This piece ties a palm-sized indoor quadcopter together. Measure from the floor under its centre, z up, camera towards -y. Four motors, warm 7 x 20 mm cans with leads at the bottom, stand at x, y = ±35, tops at z = 30; each pulls up with 0.26 N, and a tumble puts 5.7 N on one. A six-sided flight board, 34 mm across flats, floats on 2.1 mm of foam, underside at z = 14.4. A video board rests at z = 20.8; it has half-round notches of 1.15 mm radius at (±11, ±5.2), above 4.6 mm holes in the flight board. The cell holder's posts meet the piece at z = 9 and its hooks rise at (±12, ±9.8). The canopy's 4.4 mm wide legs catch outward at x = ±25.2, z = 9. The camera, 8 mm square, has its back at y = -30 and its centre at z = 14.4. We build 600 a year, without moulds.

Without moulds, this is a filament print, in ABS because the motors run warm. Everything starts from one flat underside at z = 9, so it needs no supports and the arms bend along their layers.

The arms are 3.3 mm deep. At 30 mm radius they are 5.2 mm wide, and the tumble gives 5.7 × 19.5 / 8.6 = 13 MPa. Each ends in a 23 mm sleeve with a 3.6 mm slit, which lets it spring open and lets the leads in. A ledge carries the can, two 6.9 mm bands stop it turning, and a lip above takes the thrust.

The deck's top is at z = 12.3, which leaves the foam its 2.1 mm. Low corner walls stand 0.4 mm clear of the flight board. Four pillars, at most 3.8 mm thick, pass through its holes, and their 2 mm pegs enter the upper board's notches. Side eyes take the canopy's legs, slots take the holder's hooks, and two struts carry the camera's seat.

CAD program (FreeCAD, mm):

```python
"""Frame."""

import math

import FreeCAD as App
import Part
from FreeCAD import Vector

MOTOR_PITCH = 70
ARM_REACH = MOTOR_PITCH / math.sqrt(2)
CAN_D = 7
CAN_L = 20
LEAD_IN = 0.3
PLAY, SPRUNG_PLAY = 0.25, 0.1  # at printed faces; the smaller one where a leg or hook can give
FRAME_Z, DECK_T = 9, 3.3
DECK_TOP = FRAME_Z + DECK_T
DECK_OUT, DECK_IN, DECK_R = 18.4, 16.4, 3.5  # from the centre to the flats; corner radius
WALL_TOP, WALL_GAP = 15.4, 15.4
WINDOW_FLAT, WIRE_WAY_L, WIRE_WAY_W = 9.6, 29, 5.4  # opening in the deck, and its two bays beside the cell
RADIO_W, RADIO_DEPTH = 10.6, 1.5  # recess under the flight board's radio module
BAY_RAMP_L, BAY_RAMP_H = 2.2, 1.7  # leads the cell in under the deck's rear edge
PILLAR_X, PILLAR_Y, PILLAR_ROOT_D, PILLAR_D, PEG_D, PEG_H = 11, 5.2, 3.8, 3.4, 2, 1.4  # four pillars carry and locate the video board
PILLARS = [(x, y) for x in (-PILLAR_X, PILLAR_X) for y in (-PILLAR_Y, PILLAR_Y)]
ARM_ROWS = [(16.5, 7, 1), (22, 4.3, 1), (30, 2.6, 0.7), (39, 2.05, 0.6)]  # radius, half width, chamfer
BLEND_L, BLEND_H = 2.2, 1  # where an arm meets its sleeve, and a strut the camera's seat
SLEEVE_H = 23
FOOT_D, BELLY_D, BELLY_H, RIM_D = 8.5, 12.5, 9.5, 10.3
SLEEVE_WALL, SLIT_W, MOUTH_D = 1.4, 3.6, 7.6
GRIP_D, GRIP_L = CAN_D - 0.1, 2  # two bands keep the can from turning and rattling
LIP_D, LIP_SHIFT, LIP_H = 6.6, 0.1, 0.45  # snaps over the can and takes the thrust; deepest beside the slit, where the sleeve opens most
LEDGE_T, LEDGE_D = 1, 5.2
EYE_OUT, EYE_T, EYE_W, EYE_ROOT_W = 26.7, 2.2, 9.2, 12.4
EYE_HOLE_IN, EYE_HOLE_OUT, EYE_HOLE_W, EYE_RAMP = 20.9, 25.2, 4.9, 0.6
STRUT_FROM, STRUT_TO, STRUT_ROOT_W, STRUT_W, STRUT_T = (20, -21.4), (4.6, -31.4), 2.8, 1.8, 3.2
SEAT_W, SEAT_FRONT, SEAT_BACK, SEAT_H, SEAT_FLOOR = 10.6, -35.7, -28.9, 6.5, 1.4
SEAT_ROOM = 1.2  # the camera goes down this far from the back wall, and is then pushed onto it
CAMERA_W, CAMERA_T, CAMERA_BACK = 8, 2.6, -30
CAMERA_Z = FRAME_Z + SEAT_FLOOR + CAMERA_W / 2
RING_D = 7.6
BOARD_T = 0.8
FLIGHT_FLAT, FLIGHT_R = 17, 2
FLOAT_SIDE, FLOAT_DOWN = 0.4, 1  # its room to the walls and pillars, and above the walls' ledges
DOT_FITTED = 2.1
FLIGHT_Z = DECK_TOP + DOT_FITTED
FLIGHT_TOP = FLIGHT_Z + BOARD_T
PAD_FITTED = 5.6
VIDEO_Z = FLIGHT_TOP + PAD_FITTED
BARB_RAMP = 20
POUCH_W = 20.5
POST_IN = POUCH_W / 2 + 0.35
HOOK_W = 3.8
HOOK_T = 2
HOOK_SIDE = 2.5
HOOK_BARB = 0.7
HOOKS = [(30, 1), (150, -1), (210, 1), (330, -1)]  # facing, way
ORIGIN, UP = Vector(0, 0, 0), Vector(0, 0, 1)


def prism(points, along):
    """Polygon extruded along a vector."""
    return Part.Face(Part.makePolygon(points + points[:1])).extrude(along)


def rounded(solid, radius):
    """Prism with its upright edges rounded."""
    return solid.makeFillet(radius, [e for e in solid.Edges if e.BoundBox.ZLength > 0.1])


def slot(first, last, side, along):
    """Slot between two centres, extruded; side points from a centre to the slot's flank."""
    out = (last - first).normalize() * side.Length
    return Part.Face(Part.Wire([
        Part.Arc(first + side, first - out, first - side).toShape(),
        Part.LineSegment(first - side, last - side).toShape(),
        Part.Arc(last - side, last + out, last + side).toShape(),
        Part.LineSegment(last + side, first + side).toShape(),
    ])).extrude(along)


def tangent_arc(start, end, tangent):
    """Arc that leaves its start along the tangent."""
    chord = end - start
    lean = Vector(tangent).normalize() + Vector(chord).normalize()
    return Part.Arc(start, start + lean * (chord.Length / lean.dot(lean)), end).toShape()


def hexagon(flat, radius, z, height):
    """Six-sided prism with flats to the front and the rear."""
    corner = flat / math.cos(math.radians(30))
    points = [Vector(corner * math.cos(math.radians(a)), corner * math.sin(math.radians(a)), z) for a in range(0, 360, 60)]
    return rounded(prism(points, Vector(0, 0, height)), radius)


def sleeve():
    """Barrel round a motor: a ledge below the can, a gripping band at each of its ends, and a lip above it."""
    grip, can_top, lip = GRIP_D / 2, LEDGE_T + CAN_L, LIP_D / 2 - LIP_SHIFT
    belly, hollow, catch = Vector(BELLY_D / 2, 0, BELLY_H), BELLY_D / 2 - SLEEVE_WALL, can_top + SPRUNG_PLAY
    upper = [Vector(x, 0, z) for x, z in (
        (RIM_D / 2, SLEEVE_H), (MOUTH_D / 2 + LEAD_IN, SLEEVE_H), (MOUTH_D / 2, SLEEVE_H - LEAD_IN), (MOUTH_D / 2, SLEEVE_H - 2 * LEAD_IN),
        (lip, catch + LIP_H), (lip, catch), (grip, catch), (grip, can_top - GRIP_L), (hollow - 1.5 * LEAD_IN, can_top - 1.6 * GRIP_L))]
    lower = [Vector(x, 0, z) for x, z in (
        (hollow - 2 * LEAD_IN, LEDGE_T + 2 * GRIP_L), (grip, LEDGE_T + GRIP_L), (grip, LEDGE_T), (LEDGE_D / 2, LEDGE_T), (LEDGE_D / 2, 0), (FOOT_D / 2, 0))]
    foot = tangent_arc(belly, lower[-1], Vector(0, 0, -1))
    neck = tangent_arc(belly, upper[0], Vector(0, 0, 1))
    inside = Part.Arc(upper[-1], Vector(hollow, 0, BELLY_H), lower[0]).toShape()
    profile = Part.Wire([foot, neck] + Part.makePolygon(upper).Edges + [inside] + Part.makePolygon(lower).Edges)
    barrel = Part.Face(profile).revolve(ORIGIN, UP, 360)
    barrel = barrel.cut(Part.makeBox(CAN_D, SLIT_W, SLEEVE_H, Vector(0, -SLIT_W / 2, 0)))
    return barrel.cut(Part.makeCylinder(LIP_D / 2, SLEEVE_H - can_top, Vector(-LIP_SHIFT, 0, can_top)))


def blend(width):
    """Hollow ramp from a beam's top up to a wall at x = 0; it rises toward +x and ends inside the wall."""
    y = -width / 2
    start, end = Vector(-BLEND_L, y, 0), Vector(2 * LEAD_IN, y, BLEND_H)
    hollow = tangent_arc(start, end, Vector(3, 0, 0.3))
    rest = Part.makePolygon([end, Vector(2 * LEAD_IN, y, -LEAD_IN), Vector(-BLEND_L, y, -LEAD_IN), start])
    return Part.Face(Part.Wire([hollow] + rest.Edges)).extrude(Vector(0, width, 0))


def arm():
    """Flat underneath, chamfered on top, flaring into the deck; it ends in the sleeve's wall."""
    spare = LEAD_IN  # the loft is this much too high and too deep, and is then trimmed flat
    rows = []
    for radius, half, edge in ARM_ROWS:
        crest = half - edge - spare
        points = [Vector(radius, y, z) for y, z in (
            (-half, -spare), (half, -spare), (half, DECK_T - edge), (crest, DECK_T + spare), (-crest, DECK_T + spare), (-half, DECK_T - edge))]
        rows.append(Part.makePolygon(points + points[:1]))
    beam = Part.makeLoft(rows, True, False, False, 8)
    beam = beam.common(Part.makeBox(ARM_REACH, 2 * DECK_OUT, DECK_T, Vector(0, -DECK_OUT, 0)))
    tip = max(beam.Faces, key=lambda f: f.CenterOfMass.x)
    beam = beam.fuse(tip.extrude(Vector(ARM_REACH - FOOT_D / 3 - radius, 0, 0)))
    ramp = blend(2 * (half - edge) - LEAD_IN)
    beam = beam.fuse(ramp.translated(Vector(ARM_REACH - (FOOT_D + BELLY_D) / 4 - LEAD_IN, 0, DECK_T)))
    beam = beam.cut(Part.makeCylinder(FOOT_D / 2 - LEAD_IN, DECK_T, Vector(ARM_REACH, 0, 0)))
    return beam.fuse(sleeve().translated(Vector(ARM_REACH, 0, 0))).removeSplitter()


def pillar():
    """Stands on the deck and passes through the flight board; its peg enters a notch of the video board."""
    top = VIDEO_Z - DECK_TOP
    points = [Vector(x, 0, z) for x, z in (
        (0, 0), (PILLAR_ROOT_D / 2, 0), (PILLAR_D / 2, top), (PEG_D / 2, top),
        (PEG_D / 2, top + PEG_H - LEAD_IN), (PEG_D / 2 - LEAD_IN, top + PEG_H), (0, top + PEG_H))]
    return Part.Face(Part.makePolygon(points + points[:1])).revolve(ORIGIN, UP, 360)


# deck with its six corner walls
frame = hexagon(DECK_OUT, DECK_R, FRAME_Z, WALL_TOP - FRAME_Z)
gap = Part.makeBox(2 * WALL_GAP / 3, WALL_GAP, WALL_TOP - DECK_TOP, Vector(DECK_OUT - WALL_GAP / 3, -WALL_GAP / 2, DECK_TOP))
frame = frame.cut([gap.rotated(ORIGIN, UP, angle) for angle in range(30, 390, 60)])

# arms with their sleeves
beam = arm().translated(Vector(0, 0, FRAME_Z))
frame = frame.fuse([beam.rotated(ORIGIN, UP, angle) for angle in range(45, 405, 90)]).removeSplitter()

# eyes for the canopy's legs
eye = prism([Vector(DECK_IN, -EYE_ROOT_W / 2, FRAME_Z), Vector(EYE_OUT, -EYE_W / 2, FRAME_Z),
             Vector(EYE_OUT, EYE_W / 2, FRAME_Z), Vector(DECK_IN, EYE_ROOT_W / 2, FRAME_Z)], Vector(0, 0, EYE_T))
eye = eye.makeFillet(0.8, [e for e in eye.Edges if e.CenterOfMass.x > EYE_OUT - 0.01 and abs(e.CenterOfMass.y) > 1])
eye_hole = [Vector(x, -EYE_HOLE_W / 2, z) for x, z in (
    (EYE_HOLE_IN, FRAME_Z), (EYE_HOLE_OUT, FRAME_Z),
    (EYE_HOLE_OUT, FRAME_Z + EYE_T - EYE_RAMP / math.tan(math.radians(BARB_RAMP))),
    (EYE_HOLE_OUT + EYE_RAMP, FRAME_Z + EYE_T), (EYE_HOLE_IN, FRAME_Z + EYE_T))]
eye = eye.cut(prism(eye_hole, Vector(0, EYE_HOLE_W, 0)))
frame = frame.fuse([eye, eye.mirror(ORIGIN, Vector(1, 0, 0))]).removeSplitter()

# room between the walls and for the radio
frame = frame.cut(hexagon(DECK_IN, DECK_R, DECK_TOP, WALL_TOP - DECK_TOP))
radio = Part.makeBox(RADIO_W, FLIGHT_FLAT, RADIO_DEPTH, Vector(-RADIO_W / 2, -FLIGHT_FLAT, DECK_TOP - RADIO_DEPTH))
frame = frame.cut(rounded(radio, 0.8))

# opening, and four slots in which the holder's hooks can spring
bay_x = (WIRE_WAY_L - WIRE_WAY_W) / 2
openings = [
    hexagon(WINDOW_FLAT, DECK_R, FRAME_Z, DECK_T),
    slot(Vector(-bay_x, 0, FRAME_Z), Vector(bay_x, 0, FRAME_Z), Vector(0, WIRE_WAY_W / 2, 0), Vector(0, 0, DECK_T)),
]
hook_l, hook_w = HOOK_T + HOOK_BARB + 2 * PLAY, HOOK_W + 2 * PLAY
for facing, way in HOOKS:
    hook = Part.makeBox(hook_l, hook_w, DECK_T, Vector(DECK_IN - hook_l, way * HOOK_SIDE - hook_w / 2, FRAME_Z))
    openings.append(rounded(hook, 0.5).rotated(ORIGIN, UP, facing))
frame = frame.cut(openings)

# ramp over the mouth of the cell's bay
frame = frame.cut(prism([Vector(-POST_IN, DECK_OUT - BAY_RAMP_L, FRAME_Z), Vector(-POST_IN, DECK_OUT, FRAME_Z),
                         Vector(-POST_IN, DECK_OUT, FRAME_Z + BAY_RAMP_H)], Vector(2 * POST_IN, 0, 0)))

# rebate in the walls, clear of the flight board all round and below
frame = frame.cut(hexagon(FLIGHT_FLAT + FLOAT_SIDE, FLIGHT_R + FLOAT_SIDE, FLIGHT_Z - FLOAT_DOWN, WALL_TOP - FLIGHT_Z + FLOAT_DOWN))

frame = frame.fuse([pillar().translated(Vector(x, y, DECK_TOP)) for x, y in PILLARS]).removeSplitter()

# struts and the camera's seat
root, end = Vector(*STRUT_FROM, FRAME_Z), Vector(*STRUT_TO, FRAME_Z)
along = (end - root).normalize()
across = Vector(-along.y, along.x, 0) * 0.5
strut = prism([end - across * STRUT_W, root - across * STRUT_ROOT_W,
               root + across * STRUT_ROOT_W, end + across * STRUT_W], Vector(0, 0, STRUT_T))
meets = end + along * ((SEAT_W / 2 - end.x) / along.x) + Vector(0, 0, STRUT_T)
ramp = blend(STRUT_W - LEAD_IN).rotated(ORIGIN, UP, math.degrees(math.atan2(along.y, along.x))).translated(meets)
strut = strut.fuse(ramp)
seat = rounded(Part.makeBox(SEAT_W, SEAT_BACK - SEAT_FRONT, SEAT_H, Vector(-SEAT_W / 2, SEAT_FRONT, FRAME_Z)), 0.5)
frame = frame.fuse([strut, strut.mirror(ORIGIN, Vector(1, 0, 0)), seat]).removeSplitter()
half, top = (CAMERA_W + PLAY) / 2, FRAME_Z + SEAT_H
pocket = [Vector(x, CAMERA_BACK, z) for x, z in (
    (-half, FRAME_Z + SEAT_FLOOR), (half, FRAME_Z + SEAT_FLOOR), (half, top - LEAD_IN),
    (half + LEAD_IN, top), (-half - LEAD_IN, top), (-half, top - LEAD_IN))]
frame = frame.cut(prism(pocket, Vector(0, -CAMERA_T - SEAT_ROOM, 0)))
ring_y = CAMERA_BACK - CAMERA_T
frame = frame.cut(slot(Vector(0, ring_y, CAMERA_Z), Vector(0, ring_y, CAMERA_Z + CAMERA_W),
                       Vector((RING_D + PLAY) / 2, 0, 0), Vector(0, SEAT_FRONT - CAMERA_BACK, 0)))

result = frame.removeSplitter()
Part.show(result)
```
